This is the stiff core of a suction module, 2,000 a year. Datum: module centre on the metal plate below, Z up.

A silicone pad, 40 x 55.4, is cured hot onto its top. The pad's underside lies at z = 4.5 in a rim 1 mm wide and at z = 6 inside it. Its 59 cups continue downward as silicone tubes, 1.6 mm bore at the foot, which must stay sealed from each other. They stand in seven rows 5.5 apart in X, nine places 6 apart in Y, shifted -0.6 and +0.6 in turn from the first row.

Four places, (±11, -17.4) and (±11, 18.6), have 3.3 mm sleeves instead, whose 4.8 mm flanges hold the part down at z = 6. Underneath, loose sheets 37.8 x 53, 1.55 thick when squeezed, push up with 260 N.

The module must fit one way round only; the plate has a hole 2.8 x 3.5 deep at (-8.25, 3).

It has to stay flat against 260 N and survive the heat of the rubber mould, so I choose PBT with 30 % glass, injection moulded.

The mould parts at the shoulder, z = 4.5. Below it the sides taper 1 degree downward; above it a spigot 1.5 mm high fills the pad's rim. Each cup has a conical hole, 2.6 mm at the top and 3.4 mm at the foot. It leaves room for a silicone wall round the air and releases toward the core.

Between the cups, 47 small pockets from below leave a 2 mm deck and keep the walls even. A recess, whose ceiling lies 1.55 mm above the plate, holds the sheets inside a rim at least 0.8 mm wide. The rim ends 0.2 mm above the plate, so the sleeves seat first and their screws can't bend the moulding.

The sleeve holes are 3.7 mm, to allow for moulding scatter. A 2.4 mm pin reaches 3 mm into the plate's hole; turned round, the module stands on it.

CAD program (FreeCAD, mm):

```python
"""Backing."""

import math
import FreeCAD as App
import Part
from FreeCAD import Vector

MOUTH = 0.3  # lead-in at the pin's tip
ROWS, CUPS_IN_ROW = 7, 9
ROW_PITCH, CUP_PITCH, STAGGER = 5.5, 6, 1.2
SCREW_ROWS, SCREW_CUPS = (1, 5), (1, 7)  # these places take a screw in place of a cup
TILE_L = 40
TILE_W = 55.4
TILE_R = 2
SKIRT_H, SKIRT_T = 1.5, 1  # the tile caps a spigot of the backing
ROOT_D, FOOT_D = 2.6, 3.4  # each cup runs on through the backing as a cone that is bonded into its hole
BACKING_L, BACKING_W, BACKING_T, BACKING_R = 39.8, 55, 4.5, 1.9
DRAFT = 1
CORE_D, CORE_R, DECK_T = 1.6, 0.5, 2  # pockets that keep the walls even
RECESS_RIM = 0.9
RIM_GAP = 0.2  # the rim stands clear of the plate, so that the sleeves always seat and the screws can't bend the backing
KEY_D = 2.4
KEY_OUT = 3
SCREEN_T = 0.05  # etched filter sheet, the topmost of the loose sheets
FOIL_T = 0.1
GASKET_T, GASKET_SQUEEZE = 1, 0.3  # two firm closed-cell sheets, squeezed to 140 kPa, well over the vacuum
SLEEVE_D = 3.3
BACKING_PLAY = 0.4  # round each sleeve, for the scatter of the moulding
BACKING_H = BACKING_T + SKIRT_H
FOIL_Z = GASKET_T - GASKET_SQUEEZE  # over the plate
SCREEN_Z = 2 * FOIL_Z + FOIL_T
RECESS_DEPTH = SCREEN_Z + SCREEN_T


def site(row, cup):
    """A place in the pattern, from the middle of the tile."""
    return (row - (ROWS - 1) / 2) * ROW_PITCH, (cup - (CUPS_IN_ROW - 1) / 2) * CUP_PITCH + (row % 2 - 0.5) * STAGGER


def cell(row, cup):
    """The middle between four places, of which (row, cup) is the first."""
    return (row + 1 - ROWS / 2) * ROW_PITCH, (cup + 1 - CUPS_IN_ROW / 2) * CUP_PITCH


SCREWS = [site(row, cup) for row in SCREW_ROWS for cup in SCREW_CUPS]
CUPS = [site(row, cup) for row in range(ROWS) for cup in range(CUPS_IN_ROW) if site(row, cup) not in SCREWS]
KEY = cell(1, 4)
CELLS = [cell(row, cup) for row in range(ROWS - 1) for cup in range(CUPS_IN_ROW - 1) if cell(row, cup) != KEY]


def turned(*profile):
    """A solid of revolution about Z from (radius, z) corners."""
    points = [Vector(radius, 0, z) for radius, z in profile]
    face = Part.Face(Part.makePolygon(points + points[:1]))
    return face.revolve(Vector(0, 0, 0), Vector(0, 0, 1), 360)


def rounded_rectangle(length, width, radius, z):
    """A wire round the Z axis, at height z."""
    x, y = length / 2 - radius, width / 2 - radius
    corners = [(x, y, 0), (-x, y, 90), (-x, -y, 180), (x, -y, 270)]
    arcs = [Part.makeCircle(radius, Vector(cx, cy, z), Vector(0, 0, 1), a, a + 90) for cx, cy, a in corners]
    edges = []
    for arc, following in zip(arcs, arcs[1:] + arcs[:1]):
        edges += [arc, Part.makeLine(arc.Vertexes[-1].Point, following.Vertexes[0].Point)]
    return Part.Wire(edges)


def drafted(length, width, radius, z, end_z):
    """A rounded block of full size at z that narrows towards end_z."""
    inset = abs(end_z - z) * math.tan(math.radians(DRAFT))
    wide = rounded_rectangle(length, width, radius, z)
    narrow = rounded_rectangle(length - 2 * inset, width - 2 * inset, radius - inset, end_z)
    wires = [wide, narrow] if end_z > z else [narrow, wide]
    return Part.makeLoft(wires, True, True)


def backing_blank():
    """The backing's outer form, before its pockets and holes; it narrows downward, and so wedges into the tile's mould."""
    root, tip = KEY_D / 2, KEY_D / 2 - (RECESS_DEPTH + KEY_OUT) * math.tan(math.radians(DRAFT))
    key = turned((0, RECESS_DEPTH), (root, RECESS_DEPTH), (tip, MOUTH - KEY_OUT), (tip - MOUTH, -KEY_OUT), (0, -KEY_OUT))
    plate = drafted(BACKING_L, BACKING_W, BACKING_R, BACKING_T, RIM_GAP)
    spigot = drafted(TILE_L - 2 * SKIRT_T, TILE_W - 2 * SKIRT_T, TILE_R - SKIRT_T, BACKING_T, BACKING_H)
    outline = rounded_rectangle(BACKING_L - 2 * RECESS_RIM, BACKING_W - 2 * RECESS_RIM, BACKING_R - RECESS_RIM, 0)
    recess = Part.Face(outline).extrude(Vector(0, 0, RECESS_DEPTH))
    blank = plate.fuse(spigot).cut(recess)
    return blank.fuse(key.translated(Vector(*KEY, 0))).removeSplitter()


def core_pocket():
    depth = BACKING_H - DECK_T - RECESS_DEPTH
    pocket = Part.makeCone(CORE_D / 2, CORE_D / 2 - depth * math.tan(math.radians(DRAFT)), depth)
    return pocket.makeFillet(CORE_R, [e for e in pocket.Edges if e.BoundBox.ZMin > depth / 2])


blank, pocket = backing_blank(), core_pocket()
cup = Part.makeCone(FOOT_D / 2, ROOT_D / 2, BACKING_H - RECESS_DEPTH)
hole = Part.makeCylinder((SLEEVE_D + BACKING_PLAY) / 2, BACKING_H)
cuts = [pocket.translated(Vector(x, y, RECESS_DEPTH)) for x, y in CELLS]
cuts += [cup.translated(Vector(x, y, RECESS_DEPTH)) for x, y in CUPS]
cuts += [hole.translated(Vector(x, y, 0)) for x, y in SCREWS]

result = blank.cut(cuts)
Part.show(result)
```
